This lid shuts the robot's dry box and carries its two pump motors. Origin: middle of the sealing face, z up into the water. The box is 123 × 128 inside, corners 12; its gasket runs 3.4 outside that. Screw points: (±71,0), (±71,±44), (±46,±73.5), (0,±73.5).

Motors: 4 mm shafts at (0,±43), 13 mm pilots, each on a 2 mm plate under the lid. Plate points: (±23.5,±43), (±50,±30). Screw heads, 5.6 × 2.4, stand up from the plates 12.5 before and behind each shaft. Each shaft takes two 12 × 6 seals. Impellers run with 0.8 clearance, so shafts must stay upright.

The unit hangs from the hull at (±77,±22), z 66, screwed from below. Electrodes, 4 mm with 4 × 1.5 O-rings: (−46,±55), z 6. M12 socket, O-ring 14 × 1.5: (0,0). Board: (−52.5,±45), (−25.5,±20), z −10. Outside pressure 0.2 bar. 30,000 a year.

The water presses on the lid with 0.02 × 123 × 128 = 315 N. A plain 3 mm plate would dish and tilt the shafts, so two beams 18 mm high cross it at y = ±12.5, with lower ribs through the motor bosses. I mould it in PC-ABS for stiffness.

All ribs stand on the wet side. The underside is flat where the gasket and the motor plates bear. Screw pilots are blind, and the motor screws' heads sit in blind pockets, so neither can leak.

Each shaft boss has two 12 mm bores, one from each side, with a 1.2 mm web between. The seals are pressed up to it and hold grease there. The four hanging posts are hollow, so a driver reaches their screws from below. A 3 mm lip under the lid finds the box before the screws go in.

The model, in build123d:

```python
"""Box lid. Its sealing face lies at z = 89 here, so every height is 89 more than in the brief."""

import math
from build123d import *

def tan(degrees):
    return math.tan(math.radians(degrees))


def both(x, y):
    return [(x, y), (-x, y)]


def four(x, y):
    return both(x, y) + both(x, -y)


THIN = 2.4
DRAFT = 1
COVE = 1.2
ROOT = 0.6
BOSS, PILOT, CLEAR = 6.4, 2.3, 3.3  # for 2.9 tapping screws, ISO 7049
STEM = 4
GLAND = 6.4
GLAND_DEPTH = 2.5
LEAD_IN = 1
LEAD_IN_ANGLE = 20
FACE_GROOVE = (2, 1.15)
BOX = (123, 128)
BOX_R = 12
LID_Z = 89
LID_THICK = 3
LID_TOP_Z = LID_Z + LID_THICK
FLANGE = 13.5
BOX_SCREWS = both(71, 0) + four(71, 44) + four(46, 73.5) + [(0, 73.5), (0, -73.5)]
POSTS, POST_Z = four(77, 22), 155
LID_BEAM_Y = 12.5
LID_BEAM = (2.2, 18)
PORT = 12
PORT_FLAT = 5.3
PORT_RING = 14
PUMP_Y = 43
MOTOR_PILOT = 13
MOTOR_HOLES = 25
SHAFT = 4
PLATE_SCREWS = four(23.5, PUMP_Y) + four(50, 30)
SEAL = 12
SEAL_THICK = 6
SEAL_LAND = 2.8  # the true part of each bore, behind a slight taper
SEAL_LEVELS, SEAL_BOSS_Z = (92, 99.2), 106  # one seal is pressed in from each side, up to a web that holds their grease
PROBES = [(-46, -55), (-46, 55)]
PROBE_Z = 95
MAIN_BOARD_X = -39
MAIN_BOARD_Z = 79
MAIN_BOARD_SCREWS = [(13.5, 45), (13.5, -45), (-13.5, 20), (-13.5, -20)]
ENDS = (Rot(0, 0, 0), Rot(0, 0, 180))


class Post(BasePartObject):
    """A round boss or hole from z0 to z1: d across at z0, and narrower toward z1 by its draft."""

    def __init__(self, d, z0, z1, draft=DRAFT, mode=Mode.ADD):
        plane = Plane((0, 0, z0), x_dir=(1, 0, 0), z_dir=(0, 0, z1 - z0))
        high = abs(z1 - z0)
        solid = Solid.make_cone(d / 2, d / 2 - high * tan(draft), high, plane) if draft else Solid.make_cylinder(d / 2, high, plane)
        super().__init__(solid, mode=mode)


class Pilot(Post):
    """The blind hole for a tapping screw, from its mouth at z0."""

    def __init__(self, z0, z1):
        super().__init__(PILOT, z0, z1, 0.55, Mode.SUBTRACT)


def outline(corners, inset, z):
    """The edges at height z round corners (x, y, radius), which run anticlockwise; moved inward by inset."""
    points = [Vector(x, y, z) for x, y, _ in corners]
    marks = []
    for k, point in enumerate(points):
        back, ahead = (points[k - 1] - point).normalized(), (points[(k + 1) % len(points)] - point).normalized()
        half, middle = math.radians(back.get_angle(ahead)) / 2, (back + ahead).normalized()
        convex = 1 if ahead.cross(back).Z > 0 else -1
        tip = point + middle * (convex * inset / math.sin(half))
        radius = max(corners[k][2] - convex * inset, 0.3) if corners[k][2] else 0
        run = radius / math.tan(half)
        marks.append((tip + back * run, tip + middle * (radius / math.sin(half) - radius), tip + ahead * run, radius))
    edges = []
    for k, (start, mid, end, radius) in enumerate(marks):
        edges.append(Edge.make_line(marks[k - 1][2], start))
        if radius:
            edges.append(Edge.make_three_point_arc(start, mid, end))
    return edges


def ruled(outlines):
    """A straight loft through outlines, with true planes and cones for its sides."""
    faces = [Face(Wire(outlines[0])), Face(Wire(outlines[-1]))]
    for lower, upper in zip(outlines, outlines[1:]):
        for a, b in zip(lower, upper):
            if a.geom_type == GeomType.LINE and (a % 0 - b % 0).length < 1e-9:
                faces.append(Face(Wire.make_polygon([a @ 0, a @ 1, b @ 1, b @ 0])))
            elif a.geom_type == GeomType.CIRCLE and at_level(a.arc_center - b.arc_center, 0).length < 1e-7:
                axis = Axis(a.arc_center, (a @ 0 - a.arc_center).cross(a % 0))
                faces.append(Face.revolve(Edge.make_line(a @ 0, b @ 0), math.degrees(a.length / a.radius), axis))
            else:
                faces.append(Face.make_surface_from_curves(a, b))
    return Solid(Shell(faces))


def at_level(point, z):
    return Vector(point.X, point.Y, z)


def rectangle(width, length, radius=0):
    return [(sx * width / 2, sy * length / 2, radius) for sx, sy in ((1, -1), (1, 1), (-1, 1), (-1, -1))]


class Tier(BasePartObject):
    """An outline carried through levels (z, inset), straight from each to the next."""

    def __init__(self, corners, *levels, mode=Mode.ADD):
        super().__init__(ruled([outline(corners, inset, z) for z, inset in levels]), mode=mode)


class Block(Tier):
    """A rib, pad or pocket from z0 to z1: width by length at z0, and narrower toward z1 by its draft."""

    def __init__(self, width, length, z0, z1, radius=0, draft=DRAFT, mode=Mode.ADD):
        super().__init__(rectangle(width, length, radius), (z0, 0), (z1, abs(z1 - z0) * tan(draft)), mode=mode)


class Flatted(BasePartObject):
    """A hole or shank from z0 to z1, with a flat toward +x that keeps it from turning."""

    def __init__(self, d, flat, z0, z1, mode=Mode.ADD):
        rod = Solid.make_cylinder(d / 2, abs(z1 - z0), Plane.XY.offset(min(z0, z1)))
        super().__init__(rod.split(Plane.YZ.offset(flat), Keep.BOTTOM), mode=mode)


class FaceGroove(BasePartObject):
    """The groove for an O-ring of that bore, down from the face at z that a flange is drawn against."""

    def __init__(self, bore, z):
        width, depth = FACE_GROOVE
        outer, inner = (Solid.make_cylinder(r, depth, Plane.XY.offset(z - depth)) for r in (bore / 2 + width, bore / 2))
        super().__init__(outer - inner, mode=Mode.SUBTRACT)


class Gland(BasePartObject):
    """The bore for a stem's O-ring, down from z. Its mouth is wider than the ring, and the lead-in's inner edge is rounded."""

    def __init__(self, z):
        r, floor = GLAND / 2, z - GLAND_DEPTH
        section = Face(Wire.make_polygon([(0, 0, floor), (r, 0, floor), (r, 0, z - LEAD_IN), (r + LEAD_IN * tan(LEAD_IN_ANGLE), 0, z), (0, 0, z)]))
        section = section.fillet_2d(1, [section.vertices().sort_by_distance((r, 0, z - LEAD_IN))[0]])
        super().__init__(Solid.revolve(section, 360, Axis.Z), mode=Mode.SUBTRACT)


def corners_of(builder, z=None, way=1, select=Select.ALL):
    """The sharp inside edges of a part, or those at height z; with way -1, the sharp outside edges instead."""
    sides, sharp, chosen = {}, ShapeList(), set(builder.edges(select))
    for face in builder.faces():
        for edge in face.edges():
            sides.setdefault(edge, []).append(face)
    for edge, faces in sides.items():
        if edge in chosen and len(faces) == 2 and (z is None or all(abs((edge @ u).Z - z) < 1e-3 for u in (0, 0.5, 1))):
            first, second = (face.normal_at(edge @ 0.5) for face in faces)
            if way * second.cross(first).dot(edge % 0.5) > 0.5:
                sharp.append(edge)
    return sharp


def turned(*points):
    """A solid of revolution about z through the points (r, z)."""
    with BuildPart() as part:
        with BuildSketch(Plane.XZ):
            Polygon(*points, align=None)
        revolve(axis=Axis.Z)
    return part.part


BOX_INSIDE = rectangle(*BOX, BOX_R)
PUMPS = [turn * Pos(0, -PUMP_Y) for turn in ENDS]
MOTOR_SCREWS = [(0, side * MOTOR_HOLES / 2) for side in (1, -1)]
MAIN_BOARD_BOSSES = [(MAIN_BOARD_X - x, y) for x, y in MAIN_BOARD_SCREWS]

with BuildPart() as lid:
    with BuildSketch(Plane.XY.offset(LID_Z)):
        RectangleRounded(BOX[0] + 2 * FLANGE, BOX[1] + 2 * FLANGE, BOX_R + FLANGE)
        with Locations(*POSTS):
            Circle(8.5)
    extrude(amount=LID_THICK)
    with Locations((0, LID_BEAM_Y), (0, -LID_BEAM_Y)):  # beams that keep the shafts upright in their ducts
        Block(2 * BOX_SCREWS[0][0], LID_BEAM[0], LID_TOP_Z, LID_TOP_Z + LID_BEAM[1])
    with Locations(*POSTS):
        Post(11, POST_Z + 1.5, LID_TOP_Z, -DRAFT)
    with Locations(*PROBES):
        Post(GLAND + 4.6, LID_TOP_Z, PROBE_Z, 3)
    fillet(corners_of(lid, LID_TOP_Z), COVE)
    with Locations(*PUMPS):
        Post(SEAL + 5.4, LID_TOP_Z, SEAL_BOSS_Z)
        with Locations(*MOTOR_SCREWS):
            Post(10.4, LID_TOP_Z, LID_TOP_Z + 2.4)
    with Locations((0, PUMP_Y), (0, -PUMP_Y)):
        Block(2 * BOX_SCREWS[0][0] - 10, 1.8, LID_TOP_Z, LID_TOP_Z + 5)
    with Locations(*BOX_SCREWS):
        Post(BOSS, LID_TOP_Z, LID_TOP_Z + 8.5)
    with Locations(*PLATE_SCREWS):
        Post(BOSS, LID_TOP_Z, LID_TOP_Z + 7)
    rib = BOX_SCREWS[-2][1] - 5 - PUMP_Y
    with Locations((0, PUMP_Y + rib / 2), (0, -PUMP_Y - rib / 2)):
        Block(1.8, rib, LID_TOP_Z, LID_TOP_Z + 5)
    fillet(corners_of(lid, LID_TOP_Z), ROOT)
    with Locations((0, (PUMP_Y + LID_BEAM_Y) / 2), (0, -(PUMP_Y + LID_BEAM_Y) / 2)):
        Block(1.8, PUMP_Y - LID_BEAM_Y, LID_TOP_Z, LID_TOP_Z + 5)
    with BuildPart():  # the lip that finds the box
        Tier(BOX_INSIDE, (LID_Z, 0.2), (LID_Z - 3, 0.6))
        Tier(BOX_INSIDE, (LID_Z, 2.2), (LID_Z - 3, 2), mode=Mode.SUBTRACT)
    with Locations(*BOX_SCREWS):
        Pilot(LID_Z, LID_TOP_Z + 6.6)
    with Locations(*POSTS):
        Post(BOSS + 0.3, POST_Z, POST_Z + 1.5, -10, mode=Mode.SUBTRACT)
        Post(6.8, POST_Z - THIN, LID_Z, -DRAFT, mode=Mode.SUBTRACT)
        Post(CLEAR, POST_Z, POST_Z - THIN, 0, mode=Mode.SUBTRACT)
    Flatted(PORT + 0.2, PORT_FLAT + 0.1, LID_Z, LID_TOP_Z, Mode.SUBTRACT)
    FaceGroove(PORT_RING, LID_TOP_Z)
    with Locations(*PUMPS):
        with Locations(*MOTOR_SCREWS):  # blind pockets for their heads
            Post(6.4, LID_Z, LID_Z + 2.8, mode=Mode.SUBTRACT)
        seat, pilot, web, (dry, wet) = SEAL / 2, MOTOR_PILOT / 2 + 0.05, SHAFT / 2 + 1, SEAL_LEVELS
        add(turned(
            (0, LID_Z), (pilot + 0.3, LID_Z), (pilot + 0.02, LID_Z + 0.6), (pilot, dry - 0.4), (seat + 0.03, dry + 0.4), (seat, dry + SEAL_THICK - SEAL_LAND), (seat, dry + SEAL_THICK), (web, dry + SEAL_THICK),
            (web, wet), (seat, wet), (seat, wet + SEAL_LAND), (seat + 0.03, SEAL_BOSS_Z - 1), (seat + 0.4, SEAL_BOSS_Z), (0, SEAL_BOSS_Z),
        ), mode=Mode.SUBTRACT)
    with Locations(*PLATE_SCREWS):
        Pilot(LID_Z, LID_TOP_Z + 5.2)
    with Locations(*MAIN_BOARD_BOSSES):
        Post(BOSS - 0.4, MAIN_BOARD_Z, LID_Z, -DRAFT)
        Pilot(MAIN_BOARD_Z, LID_Z - 0.6)
    with Locations(*PROBES):
        Gland(PROBE_Z)
        Post(STEM + 0.2, LID_Z, PROBE_Z, 0, mode=Mode.SUBTRACT)

result = lid.part
```
